The neck joins a wafer robot's drive housing to its chamber flange and houses the rotary seal; 150 a year. Heights are from the top of the housing's plate, which has a Ø98 bore and four M6 threads on Ø112, the first at 70° from the x axis. The flange's plain face lies at +56.5 mm, with a Ø90 bore, eight M6 threads on Ø120, the first on the x axis, and a 100 x 3 mm O-ring in the joint. Two bearings and a stack of magnets and steel poles, Ø78, fill -26 to +83 mm; they go in from below and are clamped by a ring with six M4 screws on Ø88. A Ø66 shaft head leaves at the top, under a hub that turns at +89 mm. About 300 N of housing hangs here, and a runaway stop adds 145 N m of twist. The poles run 0.12 mm from their shaft, and the top sees 1e-6 Pa and 80 °C bakes.

A magnetic housing would bridge the poles and rob the seal of its flux, so I use 304. It also suits the vacuum.

With a 0.12 mm pole gap, bearings and poles need one common axis. I turn the neck in one piece and grind a single Ø78 bore from the lower end up to a lip. The lip is 4 mm thick and open to Ø73: it stops the bearing's outer ring and clears the shaft head by 3.5 mm. The neck ends at +87 mm, 2 mm under the hub.

Up to the upper flange, the wall round the bore is 10 mm, which leaves 3 mm on both sides of the M4 threads. Below, the same Ø98 outside centres the neck in the plate.

Both bolting flanges are 6.5 mm thick. The upper one is wider, Ø139 against Ø129, because its bolts lie outside the O-ring groove. The four lower bolts must hold the twist by friction, which takes 145 / (4 x 0.056 x 0.2) = 3.2 kN each.

The model, in CadQuery:

```python
"""Neck. The seal's housing; z = 0 seats on the top plate."""

import cadquery as cq

PITCH = {3: 0.5, 4: 0.7, 5: 0.8, 6: 1, 10: 1.5}
CLEAR = {3: 3.4, 4: 4.5, 5: 5.5, 6: 6.6, 8: 9}
SLIP = 0.02  # off the radius of a spigot
NIP = 0.8  # gap that stays beside each clamped bearing stack, more than the stack's tolerance
UNDERCUT_W = 1.1
UNDERCUT_DEPTH = 0.2
HOUSING_H = 443
BEARINGS = {"6812": (60, 78, 10), "6004": (20, 42, 12), "6805": (25, 37, 7), "6803": (17, 26, 5)}
NECK_D, NECK_H, NECK_FLANGE_T, NECK_FOOT_D, NECK_HEAD_D = 98, 56.5, 6.5, 129, 139
FOOT_BOLT_R, FOOT_BOLT_ANGLE, HEAD_BOLT_R = 56, 70, 60
SPIGOT_D, SPIGOT_PLAY, SPIGOT_TOP, NECK_SEAL = 90, 0.1, 530, (100, 3)
OUTER_BORE, OUTER_B = BEARINGS["6812"][1:]
OUTER_BEARING_Z = (417, 516)
CLAMP_RING_BOLT_R = 44


def section(*corners):
    """Half section of a turned piece, from corners (radius, z) or (radius, z, chamfer)."""
    points = []
    for k, corner in enumerate(corners):
        here = cq.Vector(*corner[:2])
        beside = [cq.Vector(*corners[(k + step) % len(corners)][:2]) for step in (-1, 1)]
        points += [here + (other - here).normalized() * corner[2] for other in beside] if corner[2:] else [here]
    return cq.Workplane("XZ").polyline([(p.x, p.y) for p in points]).close()


def gland(seal):
    """Radii and depth of a face groove that squeezes an O-ring by a quarter."""
    bore, cord = seal
    return (bore / 2, bore / 2 + round(1.3 * cord, 1)), round(0.75 * cord, 2)


r, under = NECK_D / 2, NECK_H - NECK_FLANGE_T
low, lip, top = OUTER_BEARING_Z[0] + NIP - HOUSING_H, OUTER_BEARING_Z[1] + OUTER_B - HOUSING_H, SPIGOT_TOP - HOUSING_H

neck = section(
    (OUTER_BORE / 2, low, 1), (r - SLIP, low, 1), (r - SLIP, 0),
    (NECK_FOOT_D / 2, 0, 0.3), (NECK_FOOT_D / 2, NECK_FLANGE_T, 0.5),
    (r, NECK_FLANGE_T), (r, under),
    (NECK_HEAD_D / 2, under, 0.5), (NECK_HEAD_D / 2, NECK_H, 0.5),
    (SPIGOT_D / 2 - SPIGOT_PLAY, NECK_H), (SPIGOT_D / 2 - SPIGOT_PLAY, top, 1),
    (36.5, top, 0.3), (36.5, lip),
    # run-out of the ground bore under its lip
    (OUTER_BORE / 2 + UNDERCUT_DEPTH, lip),
    (OUTER_BORE / 2 + UNDERCUT_DEPTH, lip - UNDERCUT_W),
    (OUTER_BORE / 2, lip - UNDERCUT_W),
).revolve(360, (0, 0, 0), (0, 1, 0))

# O-ring groove
(inner, outer), depth = gland(NECK_SEAL)
head = cq.Workplane("XY", origin=(0, 0, NECK_H))
neck = neck.cut(head.circle(outer).circle(inner).extrude(-depth))

# flange bolts
foot = cq.Workplane("XY", origin=(0, 0, NECK_FLANGE_T))
neck = neck.cut(
    foot.polarArray(FOOT_BOLT_R, FOOT_BOLT_ANGLE, 360, 4).circle(CLEAR[6] / 2).extrude(-NECK_FLANGE_T)
)
neck = neck.cut(
    cq.Workplane("XY", origin=(0, 0, NECK_H))
    .polarArray(HEAD_BOLT_R, 0, 360, 8)
    .circle(CLEAR[6] / 2)
    .extrude(-NECK_FLANGE_T)
)

# Blind threads, with the core drill three pitches deeper.
for d, deep in ((4, 8), (4 - PITCH[4], 8 + 3 * PITCH[4])):
    neck = neck.cut(
        cq.Workplane("XY", origin=(0, 0, low))
        .polarArray(CLAMP_RING_BOLT_R, 0, 360, 6)
        .circle(d / 2)
        .extrude(deep)
    )

result = neck
```
